When a camera head is knocked, a small clutch on its swing axis must slip at 0.7 Nm and so save the gearmotor. Two friction rings do the work, one under the flange of a 12 mm pivot pin and one between a pressure plate and a screwed cap, both in a 15 mm bore; 400 rings are needed a year. Disc springs press on both with 149 N, the flange and plate are 14.8 mm across, and each ring has a 1 mm gap to fill. The seat under the first ring is chamfered to 12.8 mm at its mouth. The room is sealed and stays free of grease, and slips are rare and short.

With two rings and 149 N, the slip torque fixes the friction I need: 0.7 / (2 × 149 × 0.0067) = 0.35. Bare metal would scatter and gall, so I use a woven, resin-bonded friction sheet run dry, 1 mm thick.

The ring is 12.2 mm inside, to pass over the pin, and 14.7 outside, to drop into the 15 mm bore. That uses nearly all the width there is and puts the friction as far out as it can be. On the chamfered seat about 41 mm² carry the load, which makes 3.6 MPa. Both rings are the same, so they cannot be swapped. A flat ring is water-jet cut from sheet with no tool to pay for; a laser would char the resin at both edges of a ring only 1.25 mm wide. Friction varies from sheet to sheet, so the clutch is still set by a shim under the springs.

The part in build123d (millimetres):

```python
"""Swing lining."""

import math
from collections import namedtuple
from build123d import *

LINING_T = 1
TRUNNION_D = 12
TRUNNION_ROOM = 15
X, Y, Z = Vector(1, 0, 0), Vector(0, 1, 0), Vector(0, 0, 1)
Bow = namedtuple("Bow", "x y radius")  # an arc to this point; a positive radius turns left


def path(*corners):
    """A closed run of lines and arcs. A corner is (x, y), (x, y, radius) or (x, y, -chamfer)."""
    run = []
    for before, corner, after in zip(corners[-1:] + corners, corners, corners[1:] + corners[:1]):
        here, size = Vector(corner[:2]), sum(corner[2:])
        if not size:
            run.append(corner[:2])
            continue
        back, on = ((Vector(p[:2]) - here).normalized() for p in (before, after))
        leg = size / math.tan(math.radians(back.get_angle(on)) / 2) if size > 0 else -size
        start, end = (tuple(here + way * leg)[:2] for way in (back, on))
        run += [start, Bow(*end, math.copysign(size, on.cross(back).Z)) if size > 0 else end]
    return run


def region(run, plane=Plane.XY):
    """The face inside a run, on a plane."""
    edges = []
    for a, b in zip(run, run[1:] + run[:1]):
        p, q = Vector(a[:2]), Vector(b[:2])
        if (q - p).length < 1e-6:
            continue
        if isinstance(b, Bow):
            sag = abs(b.radius) - math.sqrt(max(b.radius**2 - (q - p).length ** 2 / 4, 0))
            edges.append(Edge.make_three_point_arc(p, (p + q) / 2 + (q - p).normalized().cross(Z) * math.copysign(sag, b.radius), q))
        else:
            edges.append(Edge.make_line(p, q))
    face = Face(Wire(edges))
    return plane * (face if face.normal_at().Z > 0 else -face)


def rounded(w, h, r=0, x=0, y=0):
    return path(*((x + i * w / 2, y + j * h / 2, r) for i, j in ((-1, -1), (1, -1), (1, 1), (-1, 1))))


def disc(d, x=0, y=0):
    return rounded(d, d, d / 2, x, y)


def prism(run, axis, start, end, mode=Mode.ADD):
    """Extrudes a run along an axis. Its coordinates are (y, z) along X, (x, z) along Y and (x, y) along Z."""
    plane, way = {"X": (Plane.YZ.offset(start), X), "Y": (Plane.XZ.offset(-start), Y), "Z": (Plane.XY.offset(start), Z)}[axis]
    extrude(region(run, plane), amount=abs(end - start), dir=way * math.copysign(1, end - start), mode=mode)


def cut(run, axis, start, end):
    prism(run, axis, start, end, Mode.SUBTRACT)


bore = TRUNNION_D + 0.2
outside = TRUNNION_ROOM - 0.3

with BuildPart() as washer:
    prism(disc(outside), "Z", 0, LINING_T)
    cut(disc(bore), "Z", 0, LINING_T)

result = washer.part
```
